- Lets the light out of an underwater lamp and keeps 5 bar of water from its air space.
- Datum: the lamp's axis, at the front of a 45 mm metal ring with a 27.4 mm opening.
- A 30 × 1.5 mm O-ring in the ring's face seals against the window's back.
- Four shoulder screws at radius 19.4 (20, 110, 200 and 290 degrees): shoulder 3 mm, head 5 mm. They seat on metal behind, with their heads 3.1 mm in front of the ring when it lies home.
- The O-rings push the window against the heads with about 50 N at each screw.
- Fresh and salt water, knocks in handling. 40 a year.

The window has to be clear and strong enough over a 27.4 mm opening. Cast acrylic turns and polishes well.

At 3 mm thick, the bending stress at 5 bar is 1.26 × 0.5 × 13.7² / 3² = 13 MPa. At 2 mm it would be 30 MPa, too much for acrylic under lasting load. The thickness also leaves 0.1 mm of play under the screw heads. They never clamp the plastic, and it bears only the O-rings' push: 50 N on 11.6 mm² under a head, about 4.3 MPa. This holds only if the disc is faced to length within 0.03 mm.

The holes are 3.2 mm, clear of the 3 mm shoulders, so the acrylic can move without being wedged. The outside matches the ring at 45 mm, and a 0.5 mm chamfer protects the front edge. Both faces are otherwise plain, for sealing and polishing.

The part in CadQuery (millimetres):

```python
"""Lamp window. The screws' shoulders take their tightening, so the heads bear on it with only the seal's push: 50 N each, or 4 to 5 MPa."""

import math
import cadquery as cq

EDGE = 0.5  # chamfer on the front edge
LAMP_D = 45
WINDOW_T = 3
LAMP_SCREW_R = 19.4
LAMP_SCREW_ANGLES = (20, 110, 200, 290)
SHOULDER_HOLE = 3.2


def polar(radius, angle):
    return radius * math.cos(math.radians(angle)), radius * math.sin(math.radians(angle))


LAMP_HOLES = [polar(LAMP_SCREW_R, a) for a in LAMP_SCREW_ANGLES]

result = (
    cq.Workplane("XY")
    .circle(LAMP_D / 2)
    .extrude(WINDOW_T)
    .faces(">Z")
    .edges()
    .chamfer(EDGE)
    .cut(cq.Workplane("XY").pushPoints(LAMP_HOLES).circle(SHOULDER_HOLE / 2).extrude(WINDOW_T))
)
```
